This arm turns the worm shaft of a hand-driven pipe cutting carriage. The shaft is 10 mm in diameter and has a 3 mm cross hole 7 mm from its end. At the arm's other end a freely turning grip runs on a pin with an M6 thread 10 mm long, and the grip's end face is 13 mm across. The shaft is rated for 1 N m, and the hand should feel less than 20 N. A circle of 75 mm radius about the shaft is free to swing in. The arm lives outdoors and gets knocked; 2,000 a year are wanted.

The hand force sets the length: 1 N m at 58 mm is 17 N, and the 13 mm end boss still swings inside the free circle. The web is 6 mm thick and tapers from 16 to 10 mm in width. Beside the hub the working load bends it with only about 4 MPa, which leaves plenty for knocks.

Both ends need more length than the web gives. The hub is 18 mm across and 14 mm long, so the cross pin sits in its middle when the shaft ends flush. The end boss is 11 mm long, for the whole M6 thread, and as wide as the grip that runs against it. Cutting these bosses from solid would turn most of the steel into chips, so the arm is investment cast with 1 mm blends. Only the bore, the thread and the pin hole are machined. Zinc plating keeps the rain off.

CAD program (CadQuery, mm):

```python
"""Crank."""

import cadquery as cq

BLEND = 1
EDGE = 0.5  # lead-in chamfer
PIN = (3, 16)
SHAFT_D = 10
CRANK_R, CRANK_HUB, CRANK_END, CRANK_WEB, CRANK_WEB_W = 58, (18, 14), (13, 11), 6, (16, 10)
GRIP_PIN_THREAD = 6


def crank_casting():
    """Investment casting; z = 0 is the middle of the web."""
    casting = (
        cq.Workplane("XY")
        .workplane(offset=-CRANK_WEB / 2)
        .polyline([
            (0, -CRANK_WEB_W[0] / 2),
            (CRANK_R, -CRANK_WEB_W[1] / 2),
            (CRANK_R, CRANK_WEB_W[1] / 2),
            (0, CRANK_WEB_W[0] / 2),
        ])
        .close()
        .extrude(CRANK_WEB)
        .edges("not(|Y or |Z)")
        .fillet(1.5)
    )
    z = CRANK_WEB / 2 + 1
    for x, (d, length) in ((0, CRANK_HUB), (CRANK_R, CRANK_END)):
        # the edges where the web runs into the boss
        joint = cq.selectors.BoxSelector(
            (max(x - d, 0), -d, -z), (min(x + d, CRANK_R), d, z), boundingbox=True
        )
        casting = casting.union(boss(d, length).translate((x, 0, 0))).edges(joint).fillet(BLEND)
    return casting


def boss(d, length, edge=1):
    return cq.Workplane("XY").cylinder(length, d / 2).edges("%CIRCLE").fillet(edge)


crank = (
    crank_casting()
    .faces(">Z")
    .workplane(origin=(0, 0, 0))
    .cskHole(SHAFT_D, SHAFT_D + 2 * EDGE, 90)
    .faces(">Z")
    .workplane(origin=(CRANK_R, 0, 0))
    .hole(GRIP_PIN_THREAD)
    .cut(cq.Workplane("XZ").circle(PIN[0] / 2).extrude(CRANK_HUB[0], both=True))
)

result = crank
```
